This part joins the lift of a one-tonne vehicle to its turntable. From the turntable's centre (x across, y aft), four link brackets push up at (±217, ±169.5), each with two M8 screws 44 mm apart along y and up to 5.8 kN. On top sits a slewing ring, 450 mm outside, with sixteen M8 screws on a 424 mm circle; it must be centred. Below hang four guide sleeves at (±100, ±222), with 38 mm spigots and four M6 screws each on 51 mm circles; a turning drive at (−97.2, 100), spigot 40, four M5 on 56; and an M12 sensor at (−116, −98). Guard sheets, 2 mm thick, hang from the edges on M4 screws. A camera looks up through the middle. The deck opening is at least 488 × 538 mm, its corners cut at 30° to x, 303 mm from centre. Build rate: 600 yearly.

Everything here meets at nearly one height, so a single flat plate joins it all with no welds to distort it. It is laser cut from S355, faced underneath, and the seats for ring, sleeves and drive are machined in one set-up. The turning pinion's mesh then depends on one machine and not on assembly.

The outline is 474 × 524 mm with cut corners, which leaves room for the guard sheets in the deck opening. The plate is 11 mm thick. A recess 2 mm deep and 450.1 mm across centres the slewing ring and leaves 9 mm of thread for its M8 screws. The full edge takes the M4 threads for the guards.

A 330 mm hole opens the middle for the camera. Two rounded tongues reach into it to carry the turning drive and the sensor. The drive's screws are countersunk, so nothing stands up under the ring.

The model, in CadQuery:

```python
"""Lift frame."""

from math import cos, hypot, radians, sin
import cadquery as cq

SIDES = (1, -1)  # left, right
ENDS = (-1, 1)  # front, rear
CORNERS = [(side, end) for end in ENDS for side in SIDES]
PITCH = {3: 0.5, 4: 0.7, 5: 0.8, 6: 1, 8: 1.25, 10: 1.5}
CLEAR = {3: 3.4, 4: 4.5, 5: 5.5, 6: 6.6, 8: 9, 10: 11}
SUNK_HEAD = 2.24  # ISO 10642, in screw diameters


def way(angle, radius):
    return (radius * cos(radians(angle)), radius * sin(radians(angle)))


def circle_of(radius, count, start=0):
    return [way(start + 360 * k / count, radius) for k in range(count)]


def grid(x, y):
    return [(side * x, end * y) for side, end in CORNERS]


MODULE = 3
GEAR_TEETH = 48
PINION_TEETH = 17
CRANK_Y = MODULE * (GEAR_TEETH * 2 + PINION_TEETH) / 2
SENSOR_D = 12
LUG_X, LUG, LUG_BOLT = 207, (64, 60, 20), 22
FRAME_T = 11
FRAME_CORNERS = [(237, 205), (138, 262)]
FRAME_HOLE_R = 165
GUIDES, GUIDE_BOLTS = grid(100, 222), circle_of(25.5, 4, 45)
GUIDE_HUB_D = 38
SHROUD_SIDE_BOLT = 110
SHROUD_END_BOLT = 50
SHROUD_THREAD = (4, 9)
RING_PILOT, RING_PLAY = 2, 0.1  # the recess that centres the slewing ring: its depth, and its play across
RING_R = 225
RING_TEETH = 110
RING_BOLTS = circle_of(212, 16, 11.25)
TURN_ANGLE = 41 * 360 / RING_TEETH
TURN_AT = way(TURN_ANGLE, MODULE * (RING_TEETH - PINION_TEETH) / 2)
TURN_SPIGOT = 40
TURN_BOLTS = circle_of(28, 4, 45)
HOME_R = 152
HOME_ANGLE = 220
HOME_AT = way(HOME_ANGLE, HOME_R)


def both_sides(*corners):
    """The corners of one half, followed by their mirror image."""
    return [*corners, *[(-x, y) for x, y in reversed(corners)]]


def tap_drill(d):
    return round(d - PITCH[d] + 0.01, 1)


def drill_depth(d, depth):
    return depth + 3 * PITCH[d]


def blind_thread(d, depth):
    """A tapped hole down from z = 0, with the drilled room under it."""
    core, bottom = tap_drill(d), drill_depth(d, depth)
    return (
        cq.Workplane("XZ")
        .polyline([(0, 0), (d / 2, 0), (d / 2, -depth), (core / 2, -depth), (core / 2, -bottom), (0, -bottom - 0.3 * core)])
        .close()
        .revolve(360, (0, 0, 0), (0, 1, 0))
    )


def moved(points, x, y):
    return [(u + x, v + y) for u, v in points]


SLEEVE_BOLTS = [p for guide in GUIDES for p in moved(GUIDE_BOLTS, *guide)]
LUG_BOLTS = [p for end in ENDS for p in grid(LUG_X + LUG[2] / 2, CRANK_Y + end * LUG_BOLT)]
TURN_SCREWS = moved(TURN_BOLTS, *TURN_AT)
RING_SEAT = FRAME_T - RING_PILOT
SHROUD_BOLTS = [*[cq.Plane((x, y, FRAME_T / 2), normal=(x / abs(x), 0, 0)) for x, y in grid(FRAME_CORNERS[0][0], SHROUD_SIDE_BOLT)],
                *[cq.Plane((x, y, FRAME_T / 2), normal=(0, y / abs(y), 0)) for x, y in grid(SHROUD_END_BOLT, FRAME_CORNERS[1][1])]]


def frame_plate(radius):
    (x0, y0), (x1, y1) = FRAME_CORNERS
    return (
        cq.Workplane("XY")
        .polyline(both_sides((x1, -y1), (x0, -y0), (x0, y0), (x1, y1)))
        .close()
        .extrude(FRAME_T)
        .edges("|Z")
        .fillet(radius)
    )


frame = frame_plate(12).cut(cq.Workplane("XY").circle(FRAME_HOLE_R).extrude(FRAME_T))
for centre, radius in ((TURN_AT, 45), (HOME_AT, 20)):
    frame = frame.union(cq.Workplane("XY").center(*centre).circle(radius).extrude(FRAME_T))
frame = (
    frame.edges("|Z")
    .filter(lambda e: abs(hypot(e.Center().x, e.Center().y) - FRAME_HOLE_R) < 0.01 and e.Center().x < 0)
    .fillet(8)
)

top = cq.Workplane("XY", origin=(0, 0, FRAME_T))
for d, spots in ((CLEAR[8], LUG_BOLTS), (8, RING_BOLTS), (6, SLEEVE_BOLTS), (GUIDE_HUB_D, GUIDES), (TURN_SPIGOT, [TURN_AT]), (SENSOR_D, [HOME_AT])):
    frame = frame.copyWorkplane(top).pushPoints(spots).hole(d)

frame = frame.cut(cq.Workplane("XY", origin=(0, 0, RING_SEAT)).circle(RING_R + RING_PLAY / 2).extrude(RING_PILOT))
frame = (
    frame.copyWorkplane(cq.Workplane("XY", origin=(0, 0, RING_SEAT)))
    .pushPoints(TURN_SCREWS)
    .cskHole(CLEAR[5], SUNK_HEAD * 5, 90)
)

thread = blind_thread(*SHROUD_THREAD).val()
for seat in SHROUD_BOLTS:
    frame = frame.cut(cq.Workplane(obj=thread.moved(seat.location)))

result = frame
```
